- Lamp lens that wraps round a corner of an indoor cart, to be seen from the end and the side. The same lens serves two opposite corners: 600 a year.
- It fills a slot in painted 1.5 mm steel sheet with an outside corner radius of 50 mm.
- Datum: where the outer faces of end and side would meet, and the slot's lower edge.
- The slot is 8 mm high. It starts 64 mm along the end face and runs round to 118 mm along the side.
- Over the last 45 mm on the side, the slot's upper edge curves down to 1.5 mm at the tip.
- An adhesive LED strip, 7 mm high, sticks to the back of the lens.
- Clear silicone holds it. No load but passing knocks and wiping.

The lens must pass light and follow a single bend, so it is blue acrylic, cut flat by laser and bent hot over a form. That needs no mould.

It is 3 mm thick. The outer face stands 0.5 mm proud of the steel, and the back lies 1 mm behind the sheet, so the LED strip sticks to acrylic without touching the slot's edge. The bend is R50.5 outside and R47.5 inside.

The outline is the slot's with 0.4 mm of play: 7.6 mm high, and shorter by 0.4 mm at each end. The lens stands on the slot's lower edge, which levels it while the silicone sets, and the silicone fills the gap above. At 7.6 mm it still covers the 7 mm strip, up to where the tail begins. The tail follows the slot's curve down to the tip.

The part in build123d (millimetres):

```python
"""Left lens, drawn in its place on the cart, z up: the brief's datum lies at x = -350, y = -218, z = 180."""

from build123d import *

SKIN = 1.5
LENGTH, WIDTH, CORNER_R = 700, 436, 50
LID_TOP = 197
LID_Z = LID_TOP - SKIN
LENS_Z, LENS_H, LENS_Y, LENS_TIP_X, LENS_TAPER = 180, 8, 154, 232, 45
LENS_T, LENS_PROUD, LENS_PLAY = 3, 0.5, 0.4


def parallel(corners, radii, gap):
    """The rounded line that runs gap to the left of the one through these corners."""
    points = [Vector(p) for p in corners]
    normals = [(b - a).normalized().rotate(Axis.Z, 90) for a, b in zip(points, points[1:])]
    pairs = list(zip([normals[0], *normals], [*normals, normals[-1]]))
    moved = [p + (m + n) * (gap / (1 + m.dot(n))) for p, (m, n) in zip(points, pairs)]
    bends = [r - gap if m.cross(n).Z > 0 else r + gap for r, (m, n) in zip(radii, pairs[1:])]
    with BuildLine() as line:
        FilletPolyline(*moved, radius=bends) if bends else Line(*moved)
    return line.line, moved[0], moved[-1]


def between(first, second):
    """The face between two lines."""
    with BuildSketch() as face:
        with BuildLine():
            add([first[0], second[0]])
            Line(first[1], second[1])
            Line(first[2], second[2])
        make_face()
    return face.sketch


def band(corners, radii, near, far):
    """The section of a bent sheet whose faces lie near and far to the left of a rounded line."""
    return between(parallel(corners, radii, near), parallel(corners, radii, far))


def lens_shape(play):
    """A corner lamp seen from the side, with its tapered tail. The lens stands on its slot's lower edge."""
    low, high, tip = LENS_Z, LENS_Z + LENS_H - play, -LENS_TIP_X - play
    with BuildSketch(Plane.XZ) as shape:
        with BuildLine():
            top = Polyline((tip, low + 1.5 - play), (tip, low), (-LENGTH, low), (-LENGTH, high), (tip - LENS_TAPER, high))
            TangentArc(top @ 1, top @ 0, tangent=(1, 0))
        make_face()
    return shape.sketch


def corner_line(side, end_x):
    return [(-end_x, side * WIDTH / 2), (-LENGTH / 2, side * WIDTH / 2), (-LENGTH / 2, side * (LENS_Y + LENS_PLAY))][::side]


side = -1

with BuildPart() as part:
    extrude(band(corner_line(side, LENS_TIP_X - 1), (CORNER_R,), -LENS_PROUD, LENS_T - LENS_PROUD), amount=LID_Z, dir=(0, 0, 1))
    extrude(lens_shape(LENS_PLAY), amount=WIDTH, both=True, mode=Mode.INTERSECT)

result = part.part
```
